In the middle of a porous plate that carries a bed of powder, grains from 30 µm up, a 12 mm post ends flush with the plate and brings metal-organic vapour through a 4.6 mm bore. We need the outlet that spreads this vapour into the bed at 180 °C without throttling it, and keeps the settled powder from running down the bore when the flow stops. The post has an M8 x 1 thread, 10 mm deep, and a thermowell's tip comes down to 11 mm above the plate. The vapour coats every hot surface, so the user must be able to exchange the part with a spanner; plan on 20 a year for new reactors.

An open bore would fill with powder, so this outlet is closed on top and blows sideways and down. Four jets of 2.3 mm have together the area of the 4.6 mm feed, 16.6 mm², so they hardly throttle it. They dip 30° under the overhanging head, and a grain would have to climb that slope to reach the bore.

The jets leave through a cone that widens from 10 to 13.4 mm. Its flank stands square to them, so the drill does not wander.

The part is made from 14 mm hexagon bar in 316L, which bears the heat and the vapour. Turning both ends leaves 5 mm of hexagon for the spanner. The nozzle stands 8 mm high, 3 mm below the thermowell. An M8 x 1 stud, 8 mm long with a relief under the head, lets the 10 mm seat lie flat on the post. Once coated, it is unscrewed and replaced.

The part in build123d (millimetres):

```python
"""Precursor nozzle. Blows the vapour over the plate from under its cap, so that the settled bed cannot run in. It seats on the post at z = 0."""

from math import cos, radians, sin, sqrt, tan
from types import SimpleNamespace as Sizes
from build123d import *

BOLT_EDGE = 0.6
NOZZLE = Sizes(af=14, h=8, seat=10, cone_d=13.4, thread=8, pitch=1, stud=8, relief_d=6.6, relief=2, bore_top=5.5, tap=10, core=13)
JETS, JET_D, JET_DIP, JET_DEPTH = 4, 2.3, 30, 5
NOZZLE_CONE = (NOZZLE.cone_d - NOZZLE.seat) / 2 / tan(radians(JET_DIP))
SEAL_BORE = 4.6
DOWN = (Align.CENTER, Align.CENTER, Align.MAX)


def polar(azimuth, r, z=0):
    return (r * sin(radians(azimuth)), -r * cos(radians(azimuth)), z)


def half_section(*points):
    """A face through (radius, height) points, to be revolved about z."""
    with BuildSketch(Plane.XZ) as face:
        with BuildLine():
            Polyline(*points, close=True)
        make_face()
    return face.sketch


def hexagon(af, z, height):
    """A spanner hexagon with its corners turned off at 30 degrees; one corner points to +x."""
    r, land = af / sqrt(3) + 0.1, af / 2 - 0.3
    drop = (r - land) * tan(radians(30))
    with BuildPart() as part:
        with BuildSketch(Plane.XY.offset(z)):
            RegularPolygon(af / 2, 6, major_radius=False)
        extrude(amount=height)
        revolve(half_section((0, z), (land, z), (r, z + drop), (r, z + height - drop), (land, z + height), (0, z + height)), Axis.Z, mode=Mode.INTERSECT)
    return part.part


def jets():
    """The mouth of each jet, in the middle of the nozzle's cone, and the way in which it blows."""
    return [Plane(polar(azimuth, (NOZZLE.seat + NOZZLE.cone_d) / 4, NOZZLE_CONE / 2), z_dir=polar(azimuth, cos(radians(JET_DIP)), -sin(radians(JET_DIP))))
            for azimuth in range(0, 360, 360 // JETS)]


n, r = NOZZLE, NOZZLE.thread / 2
with BuildPart() as nozzle:
    revolve(half_section((0, -n.stud), (r - BOLT_EDGE, -n.stud), (r, BOLT_EDGE - n.stud), (r, -n.relief), (n.relief_d / 2, -n.relief), (n.relief_d / 2, 0),
                         (n.seat / 2, 0), (n.cone_d / 2, NOZZLE_CONE), (0, NOZZLE_CONE)), Axis.Z)
    add(hexagon(n.af, NOZZLE_CONE, n.h - NOZZLE_CONE))
    with Locations((0, 0, n.bore_top)):
        Cylinder(SEAL_BORE / 2, n.bore_top + n.stud, align=DOWN, mode=Mode.SUBTRACT)
    with Locations(*jets()):
        Hole(JET_D / 2, JET_DEPTH)

result = nozzle.part
```
